- Free hammer body of an air-spring rotary hammer; it hits an impact bolt about 50 times a second, with 10 J wanted.
- Datum: the bolt's tail in the working position, distances rearward.
- Cylinder: 26 mm bore, greased.
- Piston: front face moves between 61 and 95. The air spring should be 24 mm long with the piston forward and this part on the bolt.
- Air pressure behind it: up to 35 bar (1.9 kN). Suction: at most 53 N.
- Off the work the bolt runs 14 mm forward. This part must then follow, be caught and stay caught.
- Catcher: steel ring from −8 to −1, 17.8 mm bore, holding a rubber ring of 16 mm bore and 3 mm cord at −4.5.
- Idle vents: 2.5 mm holes at 32, shut in work, open when caught.
- 20,000 a year.

Suction sets the mass. In the 10 ms of the piston's retreat, 53 N draws 0.12 kg back by 22 mm; a heavier body returns less far. At 0.12 kg, 10 J needs 13 m/s.

The body is 25.94 mm in diameter and 26 mm long, so it runs straight in the bore. With the nose the length is 37 mm, which leaves the 24 mm air spring. The groove's 22.2 mm root squeezes a 2 mm O-ring by only 5%, to save suction. The ring seals at 34, just behind the vents.

The nose carries a 17.2 mm bead that snaps through the 16 mm rubber ring, and a 15.6 mm neck where that ring then rests. The shoulder stops on the catcher after 12 mm. The rear edge is then at 25 and the vents are open.

I turn it from 42CrMo4, harden it to 52 HRC for the blows and grind the body.

CAD program (CadQuery, mm):

```python
"""Striker. X runs rearward along the bore's axis; the brief's datum, the bolt's tail, lies at X = 168."""

import cadquery as cq

STRIKER = [(168, 7), (170, 8.6), (171.5, 8.6), (173, 7.8), (177.5, 7.8), (179, 8.6), (179, 12), (180, 12.97), (204.5, 12.97), (205, 12.5)]
STRIKER_GROOVES = [(200.8, 203.5, 11.1)]  # deep: the O-ring only just bears on the bore, so that suction alone can draw the striker back


def spun(points):
    """A ring or disc from its section, given as (station, radius)."""
    return cq.Workplane("XZ").polyline(points).close().revolve(360, (0, 0, 0), (1, 0, 0))


def turned(contour, grooves=()):
    """A shaft from its outer contour, with grooves."""
    shaft = spun([(contour[0][0], 0), *contour, (contour[-1][0], 0)])
    for a, b, r in grooves:
        shaft = shaft.cut(spun([(a, r), (b, r), (b, 60), (a, 60)]))
    return shaft


result = turned(STRIKER, STRIKER_GROOVES)
```
